A gearmotor must hang behind a flat plate in a rover's side, in line with the wheel shaft that comes through it. Datum: the shaft's axis and the plate's inner face.

- Plate: M5 threads at (±43, ±14), y upward, and two 4 mm dowels at (±43, 0) that stand out of it.
- Gearbox: 42 mm across, mounting face 49 mm behind the plate, 25 mm pilot, four M4 on a 35 mm circle at 45°.
- Between plate and gearbox turns a coupling, 30 mm across and 35 mm long. Its set screws are tightened from above.
- Loads: 15 N m about the shaft, and the 0.8 kg motor at 3 g, centred 57 mm behind the gearbox's face.
- Motor and shaft must line up without adjustment.
- 20 a year.

I fold a hat from 3 mm 5052: two feet on the plate, two legs, and a web that carries the gearbox. It is open above and below, so a key reaches the coupling's screws. The legs stand 55 mm apart inside, which clears the coupling.

At 50 mm wide, the legs take both torque and weight edgewise. The 15 N m puts about 260 N into each leg, and over 46 mm that bends it with 10 MPa. The feet bend flatwise and see more, so they are to be tested at peak torque.

Alignment is the real problem. A fold can be several tenths of a millimetre out, which would load the coupling and the gearbox's bearings. So the blank is laser-cut and folded first. The 25 mm pilot seat and both dowel holes are then finished in one set-up, which ties their positions together whatever the folds did. That alone doesn't square the web: legs that differ by 0.3 mm, 58 mm apart, tilt the motor by 0.3°. So the web's rear face, on which the gearbox sits, is skimmed parallel to the feet in the same set-up. The screw holes only clamp, but their clearance is 0.25 mm all round, less than a fold can be out, so they are drilled in that set-up too.

The model, in build123d:

```python
"""Motor bracket.

The shaft's axis is z, which points out of the rover, and y is up. z = 0 is the plate's outer face; its inner face, the brief's datum, is z = -6.
"""

import math
from functools import cache
from build123d import *

SIDES = (-1, 1)
DOWN = (0, 0, -1)
UP = (0, 0, 1)
CLEAR = {2.2: 2.5, 2.9: 3.2, 3: 3.4, 4: 4.5, 5: 5.5, 6: 6.6, 8: 9}  # clearance hole for each screw
PLATE = 3
AXLE_PLATE = 6
BRACKET_HALF, BRACKET_FOOT, BRACKET_W, BRACKET_SCREW, BEND_R = 29, 52, 50, (43, 14), 3
DOWEL_D = 4
DOWEL_SLIP = 0.02
GEARBOX_Z = -55
GEARBOX_PILOT = 25
GEARBOX_PCD = 35


def at(origin, z_dir=UP, x_dir=None):
    """A place with its z axis along z_dir."""
    return Location(Plane(origin=origin, z_dir=z_dir, x_dir=x_dir))


def four(x, y):
    """The four corners of a centred pattern."""
    return [(a * x, b * y) for a in SIDES for b in SIDES]


def circle_of(pcd, count=4, start=45):
    return [(pcd / 2 * math.cos(a := math.radians(start + k * 360 / count)), pcd / 2 * math.sin(a)) for k in range(count)]


def boss(points, along, d, length, mode=Mode.ADD):
    with Locations(*[at(p, along) for p in points]):
        Cylinder(d / 2, length, align=(Align.CENTER, Align.CENTER, Align.MIN), mode=mode)


def bore(points, along, d, depth):
    boss(points, along, d, depth, Mode.SUBTRACT)


def lifted(points, z):
    return [(x, y, z) for x, y in points]


def bent(middle, thickness, width):
    """Sheet folded along y; middle is the line through its thickness in x and z."""
    with BuildSketch(Plane.XZ) as section:
        with BuildLine():
            FilletPolyline(*middle, radius=BEND_R + thickness / 2)
        trace(line_width=thickness)
    extrude(section.sketch, width / 2, both=True)


DOWELS = [(s * BRACKET_SCREW[0], 0) for s in SIDES]
BRACKET_LINE = [(s * x, z) for s, row in ((-1, 1), (1, -1)) for x, z in
                [(BRACKET_FOOT, -AXLE_PLATE - PLATE / 2), (BRACKET_HALF, -AXLE_PLATE - PLATE / 2), (BRACKET_HALF, GEARBOX_Z + PLATE / 2)][::row]]


@cache
def make_motor_bracket():
    """All holes are finished and the web's rear face is skimmed in one set-up after folding; the gearbox's 25 mm seat is H7."""
    with BuildPart() as part:
        bent(BRACKET_LINE, PLATE, BRACKET_W)
        bore(lifted(four(*BRACKET_SCREW), -AXLE_PLATE), DOWN, CLEAR[5], PLATE)
        bore(lifted(DOWELS, -AXLE_PLATE), DOWN, DOWEL_D + DOWEL_SLIP, PLATE)
        bore([(0, 0, GEARBOX_Z)], UP, GEARBOX_PILOT, PLATE)
        bore(lifted(circle_of(GEARBOX_PCD), GEARBOX_Z), UP, CLEAR[4], PLATE)
    return part.part


result = make_motor_bracket()
```
